- Four laser modules hang side by side under this bar and a second one 800 mm behind it, in a field robot.
- Datum: middle of the bar's length, at its underside.
- Side walls 1,400 mm apart carry its ends.
- Each module's plate is held from below by two M8 screws that project 15 mm above it. Positions: x −658, −482, −298, −122, 62, 238, 422 and 598.
- On one of the two bars an air manifold hangs from M6 screws at x −60 and 0, which project 8 mm.
- Room: 80 mm above the datum, where leads cross; other screw heads stand 60 mm away, front and rear.
- Load: 600 N, spread evenly, with threefold jolts.
- 80 a year.

Ten screws come up from below, and nobody can reach nuts above them once the modules hang side by side. The bar itself must hold the threads, so a thin-walled tube is out. I use solid S235 flat, 20 × 40 mm on edge, sawn to 1,400 mm and welded to the side walls.

The bar's own weight adds 86 N to the 600 N. Under threefold load the bending is 3 × 686 N × 1.4 m / 8 = 360 N m. The modulus is 20 × 40² / 6 = 5,333 mm³ in the solid bar and about 3,600 mm³ across an M8 thread, so the stress reaches about 100 MPa. At rest the bar sags no more than about 1.1 mm, even with hinged ends.

The M8 threads are 17 mm deep for the 15 mm that the screws project. They leave 6 mm of steel on each side. The two M6 threads are 12 mm deep. Both bars get them, though only one carries the manifold, so that one drilling jig and one stock item serve for all.

CAD program (FreeCAD, mm):

```python
"""Carrier bar, about the middle of its section: the origin lies 20 mm above the datum."""

import FreeCAD as App
import Part
from FreeCAD import Vector

DRILL_POINT = 0.3  # length of a 118 degree point, in diameters
PITCH = {3: 0.5, 4: 0.7, 5: 0.8, 6: 1, 8: 1.25, 10: 1.5, 12: 1.75, 16: 2}
RUNNER, RUNNER_W = 40, 20  # solid bar, so that it can be tapped
MIRROR_GAP = 30
CARRIERS_Y = (-110, 690)
CRADLE_SCREWS = [(x - MIRROR_GAP, y) for x in (-88, 88) for y in CARRIERS_Y]
MANIFOLD_AT = (-MIRROR_GAP, CARRIERS_Y[0])
MANIFOLD_SCREWS = [(-30, 0), (30, 0)]
MODULE_PITCH = 360
MODULES_X = [MODULE_PITCH * (k - 1.5) for k in range(4)]
BANK_W = 1400


def shifted(spots, *origins):
    return [(x + u, y + v) for u, v in origins for x, y in spots]


def drill(body, z, spots, d, depth, point=False):
    """Holes that go up from a face at z that looks down."""
    for x, y in spots:
        hole = Part.makeCylinder(d / 2, depth, Vector(x, y, z))
        if point:
            hole = hole.fuse(Part.makeCone(d / 2, 0, DRILL_POINT * d, Vector(x, y, z + depth)))
        body = body.cut(hole)
    return body


def tap(body, z, spots, d, depth):
    """Blind threads, drilled three pitches deeper."""
    body = drill(body, z, spots, d, depth)
    return drill(body, z, spots, round(d - PITCH[d], 1), depth + 3 * PITCH[d], point=True)


bar = Part.makeBox(BANK_W, RUNNER_W, RUNNER, Vector(-BANK_W / 2, -RUNNER_W / 2, -RUNNER / 2))
bar = tap(bar, -RUNNER / 2, [(module + x, 0) for module in MODULES_X for x, y in CRADLE_SCREWS if y < 0], 8, 17)
bar = tap(bar, -RUNNER / 2, shifted(MANIFOLD_SCREWS, (MANIFOLD_AT[0], 0)), 6, 12)

result = bar
Part.show(result)
```
